- Carries and drives milling cutters; turns in a quill that feeds 80 mm downward.
- Datum: nose face, heights upward, quill raised.
- Tools: ISO 297 no. 50 taper and nose, 25.4 mm drive keys, face mills on four M16 at 101.6.
- A 24 mm drawbar passes through; its 39 mm collar seats at 562. An M42x1.5 keeper closes the top.
- Bearings: NN3020K, bore 100 with 1:12 taper, at 60 to 97; two 7018, bore 90, at 332 to 380. Lock nuts M100x2 at 279 to 301 and M90x2 at 380 to 400.
- Between the nose's shoulder and the NN3020K: two adjusting half rings at 43 to 55 and an abutment ring at 55 to 60. A spacer at 97 to 279 passes on the push of the M100x2 nut.
- Lip seal on 80 mm, at 408 to 418.
- Drive: a hub that stays put, at 432 to 530, with 28 internal splines of module 2.
- Loads: 900 N m, 12 kN sideways 100 below the nose, 6 kN axially, 1,500 rpm.
- Taper runout 0.015 at most. 60 a year.

Stiffness and true running govern, not strength. The sideways load bends the shaft with 12 kN × 178.5 mm at the nose bearing, only about 22 N/mm². Between the bearings it therefore stays 97 to 100 mm thick.

Diameters step down toward the top, so every bearing and nut goes on from there. The full torque crosses the 50 mm neck below the splines, with its 29 mm bore: about 41 N/mm² at 900 N m. The splines run up to the top end at 585, which leaves about 70 mm engaged whether the quill is up or down.

The nose has a 12.5 mm deep slot for the keys, with M12 threads to hold them.

It is turned from heat-treated 42CrMo4, gun-drilled, and hobbed. Nitriding hardens taper and splines with little distortion. The taper is ground last, true to the bearing seats within 0.01.

The part in CadQuery (millimetres):

```python
"""Spindle. The origin is the middle of the nose face. Constants that end in _Z count from the milling head's swivel axis, 340 above it."""

import math
import cadquery as cq

SEAT = 0.012  # bearing seats k5, on the shaft
COARSE = {4: 0.7, 5: 0.8, 6: 1, 8: 1.25, 10: 1.5, 12: 1.75, 16: 2, 20: 2.5, 24: 3}
CARBIDE_POINT = 0.18
B7018 = (90, 140, 24, 14.5, 21)
NN3020 = (100, 150, 37, 10, 32)  # two rows of rollers, bore tapered 1:12
NUT_M90 = (90, 2, 120, 20)
NUT_M100 = (100, 2, 130, 22)
QUILL_SEAL = (80, 100, 10)  # shaft, outside, width
FLOOR_R = 0.75
BORE_FLOOR_R = 0.6
SPLINE_MODULE = 2
SPINDLE_SPLINES = 28
RUN_OUT_R, RUN_OUT_RAMP = 2.5, 10  # the neck in which the hob runs out
PRESSURE_ANGLE, BACKLASH = 20, 0.1  # each tooth is so much thinner
ACCESS_Z = -50
NOSE_D, NOSE_Z = 128.57, (-340, -297)
TAPER_D, TAPER = 69.85, 7 / 24
TAIL_BORE, TAIL_DEPTH, SPINDLE_BORE, SPINDLE_TOP_Z = 39.6, 140, 29, 245
TAPER_L = (TAPER_D - TAIL_BORE) / TAPER
NOSE_CIRCLE, NOSE_TAP_DEPTH = 101.6, 30
DRIVE_KEY_W = 25.4
DRIVE_KEY_H = 25
DRIVE_SCREW_R = 50.5
HALF_RING_Z = (NOSE_Z[1], -285)
ABUTMENT_RING_Z = (HALF_RING_Z[1], -280)
NOSE_BEARING_Z = (ABUTMENT_RING_Z[1], ABUTMENT_RING_Z[1] + NN3020[2])
NOSE_SEAT_D = NN3020[0] + NN3020[2] / 12  # large end of the 1:12 seat
NOSE_NUT_Z = ACCESS_Z - NUT_M100[3] / 2  # centred on a hole in the quill, through which the nut is reached
SPINDLE_BODY_D = 97
THRUST_PAIR_Z, SEAL_LAND_Z = 16, 82
SPINDLE_NUT_Z = THRUST_PAIR_Z + B7018[2]
NOSE_THREAD_Z = (NOSE_NUT_Z - 5, NOSE_NUT_Z + NUT_M100[3] + 4)
SPINDLE_THREAD_Z = (SPINDLE_NUT_Z + 2, SPINDLE_NUT_Z + NUT_M90[3] + 2)
SPINDLE_SPLINE_Z = (106, SPINDLE_TOP_Z)
DRAWBAR_COLLAR_Z = (222, 232)
DRAWBAR_LIFT = 1
KEEPER_THREAD = (42, 1.5)
KEEPER_L = SPINDLE_TOP_Z - DRAWBAR_COLLAR_Z[1] - DRAWBAR_LIFT
KEEPER_THREAD_Z = (SPINDLE_TOP_Z - KEEPER_L - 3, SPINDLE_TOP_Z)


def bolt_circle(hole, d, count, start=0):
    """Copies of a hole, evenly spread on a circle."""
    return cq.Workplane("XY").polarArray(d / 2, start, 360, count).eachpoint(lambda loc: hole.val().moved(loc))


def polar(r, angle):
    return r * math.cos(angle), r * math.sin(angle)


def span(pair):
    return pair[1] - pair[0]


def spline_diameters(teeth):
    """The neck behind a shaft's splines, the bore of the hub, and the tips of the shaft."""
    return [SPLINE_MODULE * (teeth + more) for more in (-3, -1.5, 2)]


def outline(*corners):
    """A closed outline. A third number rounds that corner, or chamfers it if negative."""
    sketch = cq.Sketch().face(cq.Wire.makePolygon([cq.Vector(*corner[:2]) for corner in corners], close=True))
    for u, v, size in [corner for corner in corners if len(corner) == 3]:
        sketch.vertices(cq.selectors.NearestToPointSelector((u, v, 0)))
        if size > 0:
            sketch.fillet(size)
        else:
            sketch.chamfer(-size)
        sketch.reset()
    return sketch


def turned(*corners, zero=0):
    """A round piece from half its section, as (diameter, height); the height 'zero' becomes the piece's origin."""
    section = outline(*[(d / 2, z - zero, *edge) for d, z, *edge in corners])
    return cq.Workplane("XZ").placeSketch(section).revolve(360, (0, 0, 0), (0, 1, 0))


def undercut(d, z, side=1):
    """The corners, from below, of a relief DIN 509 E 0.8 x 0.3 at the shoulder z of a ground seat, which lies above it (1) or below (-1)."""
    return [(d - 0.6, z, 0.8), (d - 0.6, z + 1.4 * side), (d, z + 2.5 * side)][::side]


def nut_thread(seat_d, nut, heights):
    """The corners of a lock nut's thread, from its relief upward."""
    (d, pitch), (start, end) = nut[:2], heights
    root, relief_z = d - 1.5 * pitch, start - 2 * pitch
    return (seat_d, relief_z), (root, relief_z, 0.8), (root, start - pitch), (d, start), (d, end, -1)


def stepped(*corners, tip=0):
    """A hole, upward from the origin, whose corners, from the mouth inward, are given as (diameter, depth); its floor sinks by 'tip' diameters."""
    floor_d, floor = corners[-1]
    return turned((0, 0), *corners, (0, floor + tip * floor_d))


def core(d, pitch=None):
    """The drill for a tap."""
    return round(d - (pitch or COARSE[d]), 1)


def tapped(d, depth, pitch=None, tip=0):
    """A blind thread, with its core hole three pitches deeper."""
    return stepped((d, 0), (d, depth), (core(d, pitch), depth), (core(d, pitch), depth + 3 * (pitch or COARSE[d])), tip=tip)


def half_tooth(r, module, teeth, backlash, pressure=PRESSURE_ANGLE):
    """Half the angle that an involute tooth takes up at radius r."""
    pitch_r, pressure = module * teeth / 2, math.radians(pressure)
    roll = math.acos(min(1, pitch_r * math.cos(pressure) / r))
    return (math.pi * module / 2 - backlash) / (2 * pitch_r) + math.tan(pressure) - pressure - math.tan(roll) + roll


def hobbed_gaps(module, teeth, z, length):
    """All tooth gaps of a spur gear or a splined shaft, with rounded roots; a tooth stands on +x."""
    pitch_r = module * teeth / 2
    tip, middle, foot = [polar(r, math.pi / teeth - half_tooth(r, module, teeth, BACKLASH)) for r in (pitch_r + 1.1 * module, pitch_r, pitch_r - 0.95 * module)]
    root = (pitch_r - 1.25 * module, 0.15 * module)
    side = cq.Workplane("XY", origin=(0, 0, z)).moveTo(*tip).threePointArc(middle, foot).tangentArcPoint(root, relative=False)
    bend = side.val().positionAt(0.5)
    gap = (
        side.lineTo(root[0], -root[1])
        .threePointArc((bend.x, -bend.y), (foot[0], -foot[1]))
        .threePointArc((middle[0], -middle[1]), (tip[0], -tip[1]))
        .close()
        .extrude(length)
    )
    return bolt_circle(gap, 0, teeth, 180 / teeth)


def spindle_blank():
    face, back = NOSE_Z
    big, small, (neck_d, _, spline_d) = NN3020[0], B7018[0] + SEAT, spline_diameters(SPINDLE_SPLINES)
    shoulder_z, land, room = THRUST_PAIR_Z - B7018[2], QUILL_SEAL[0], core(*KEEPER_THREAD)
    return turned(
        (TAPER_D, face), (NOSE_D, face, -1), (NOSE_D, back, -1), *undercut(NOSE_SEAT_D, back), (NOSE_SEAT_D, NOSE_BEARING_Z[0]), (big, NOSE_BEARING_Z[1]),
        *nut_thread(big, NUT_M100, NOSE_THREAD_Z), (SPINDLE_BODY_D, NOSE_THREAD_Z[1]), (SPINDLE_BODY_D, shoulder_z), *undercut(small, shoulder_z),
        *nut_thread(small, NUT_M90, SPINDLE_THREAD_Z), *undercut(land, SPINDLE_THREAD_Z[1]), (land, SEAL_LAND_Z - 3), (land - 3, SEAL_LAND_Z),
        (neck_d, SEAL_LAND_Z, RUN_OUT_R), (neck_d, SPINDLE_SPLINE_Z[0]), (spline_d, SPINDLE_SPLINE_Z[0] + RUN_OUT_RAMP), (spline_d, SPINDLE_TOP_Z, -2),
        *[(KEEPER_THREAD[0], z) for z in reversed(KEEPER_THREAD_Z)], (room, KEEPER_THREAD_Z[0]), (room, DRAWBAR_COLLAR_Z[0], 0.8), (SPINDLE_BORE, DRAWBAR_COLLAR_Z[0]),
        (SPINDLE_BORE, face + TAIL_DEPTH), (TAIL_BORE, face + TAIL_DEPTH, BORE_FLOOR_R), (TAIL_BORE, face + TAPER_L),
        zero=face,
    )


def drive_slot():
    """The slot across the nose, cut with a bull-nose mill, which leaves the corner round the floor rounded."""
    return (
        cq.Workplane("XY", origin=(0, 0, DRIVE_KEY_H / 2))
        .slot2D(NOSE_D + DRIVE_KEY_W, DRIVE_KEY_W)
        .extrude(-DRIVE_KEY_H)
        .faces(">Z")
        .edges()
        .fillet(FLOOR_R)
    )


face = NOSE_Z[0]
spindle = (
    spindle_blank()
    .cut(hobbed_gaps(SPLINE_MODULE, SPINDLE_SPLINES, SPINDLE_SPLINE_Z[0] - face, span(SPINDLE_SPLINE_Z)))
    .cut(drive_slot())
    .cut(bolt_circle(tapped(12, NOSE_TAP_DEPTH, tip=CARBIDE_POINT), 2 * DRIVE_SCREW_R, 2))
    .cut(bolt_circle(tapped(16, NOSE_TAP_DEPTH, tip=CARBIDE_POINT), NOSE_CIRCLE, 4, 45))  # for face mills that bolt to the nose
)

result = spindle
```
